A 30 kg lead-acid battery in a mobile generator set is held down across its flat plastic top, which is 168 mm wide, by two M6 tie rods 198 mm apart with flange nuts of 14 mm. The battery's foot is 353 mm long, and the rods stand 80 mm from its middle, toward the minus terminal. When the set is jolted, the battery may push up with 3 g, or 883 N. The brass clamp of the minus terminal begins 40 mm to one side of the rods' line, the air can carry acid fumes, and 300 pieces are wanted each year.

The push acts at the battery's middle, 80 mm from the rods, so the battery tips about the end of its foot, and the bar must hold 883 N x 176.5 / (176.5 - 80) = 1,615 N. The battery pushes up over its width while the rods hold the ends, so the bar bends most in the middle: 807 N x (99 - 42) mm = 46,000 N mm. A flat strip 32 x 2 would see about 2,160 MPa and fold. With its edges turned up by 14 mm it would have a modulus of about 194 mm³ and see 237 MPa, but soft DC01 may yield at 140. So I turn them up by 20 mm, which gives about 390 mm³ and 118 MPa.

The flanges point up, so the smooth web lies on the plastic and spreads the load. The channel is 28 mm wide inside, room for the 14 mm nuts. Outside it is 32, which leaves 24 mm to the terminal's clamp.

It is 220 long, with a 6.6 hole 11 mm from each end. The holes lie where the bending is least. I cut and fold it from 2 mm sheet and powder coat it against the fumes. It stays a loose part, so the battery can be changed.

CAD program (build123d, mm):

```python
"""Battery clamp."""

import math
from build123d import *

SHEET = 2
PLATE = 4
BOTH = (-1, 1)
CLEAR = {3: 3.4, 4: 4.5, 5: 5.5, 6: 6.6, 8: 9, 10: 11, 12: 13.5}  # ISO 273, medium
TIE_RODS = [(80, s * 99) for s in BOTH]
WAY = {"X": (1, 0, 0), "Y": (0, 1, 0), "Z": (0, 0, 1)}


def outline(*corners):
    """A sketch through corners (u, v) or (u, v, radius)."""
    points, runs = [Vector(*c[:2]) for c in corners], []
    for k, (corner, point) in enumerate(zip(corners, points)):
        radius = corner[2] if len(corner) > 2 else 0
        if radius:
            back, on = (points[k - 1] - point).normalized(), (points[(k + 1) % len(points)] - point).normalized()
            half = math.acos(back.dot(on)) / 2
            reach, crown = radius / math.tan(half), radius / math.sin(half) - radius
            runs.append((point + back * reach, point + (back + on).normalized() * crown, point + on * reach))
        else:
            runs.append((point,))
    edges = []
    for run, following in zip(runs, runs[1:] + runs[:1]):
        if len(run) == 3:
            edges.append(Edge.make_three_point_arc(*run))
        if (following[0] - run[-1]).length > 1e-6:
            edges.append(Edge.make_line(run[-1], following[0]))
    return Face(Wire(edges))


def disc(diameter, at=(0, 0)):
    return Face(Wire.make_circle(diameter / 2, Plane((*at, 0))))


def discs(diameter, points):
    return [disc(diameter, at) for at in points]


def folded(thickness, *line):
    """The section of a folded sheet: one face follows the line, and the metal lies to its left."""
    inside = thickness if thickness <= PLATE else 1.5 * thickness
    points = [Vector(*p) for p in line]
    lefts = [Vector(0, 0, 1).cross(b - a).normalized() for a, b in zip(points, points[1:])]
    face, back = [], []
    for point, before, after in zip(points, lefts[:1] + lefts, lefts + lefts[-1:]):
        turn = before.cross(after).Z
        radii = (0, 0) if abs(turn) < 1e-9 else (inside + thickness, inside) if turn > 0 else (inside, inside + thickness)
        other = point + (before + after) * (thickness / (1 + before.dot(after)))
        face.append((point.X, point.Y, radii[0]))
        back.append((other.X, other.Y, radii[1]))
    return outline(*face, *back[::-1])


def channel(thickness, width, depth, base=0):
    """A U on v = base, outside sizes; a negative depth turns its legs down."""
    u = math.copysign(width / 2, depth)
    return folded(thickness, (-u, base + depth), (-u, base), (u, base), (u, base + depth))


def pad(axis, start, end, *sketches, mode=Mode.ADD):
    """Extrudes along an axis; sketches are in (y, z), (x, z) or (x, y)."""
    low = min(start, end)
    plane = {"X": Plane.YZ.offset(low), "Y": Plane.XZ.offset(-low), "Z": Plane.XY.offset(low)}[axis]
    extrude([plane * s for s in sketches], amount=abs(end - start), dir=WAY[axis], mode=mode)


def cut(axis, start, end, *sketches):
    pad(axis, start, end, *sketches, mode=Mode.SUBTRACT)


half = TIE_RODS[1][1] + 11
with BuildPart() as clamp:
    pad("Y", -half, half, channel(SHEET, 32, 20))  # lower edges would yield when the battery tips
    cut("Z", 0, SHEET, *discs(CLEAR[6], [(0, y) for _, y in TIE_RODS]))

result = clamp.part
```
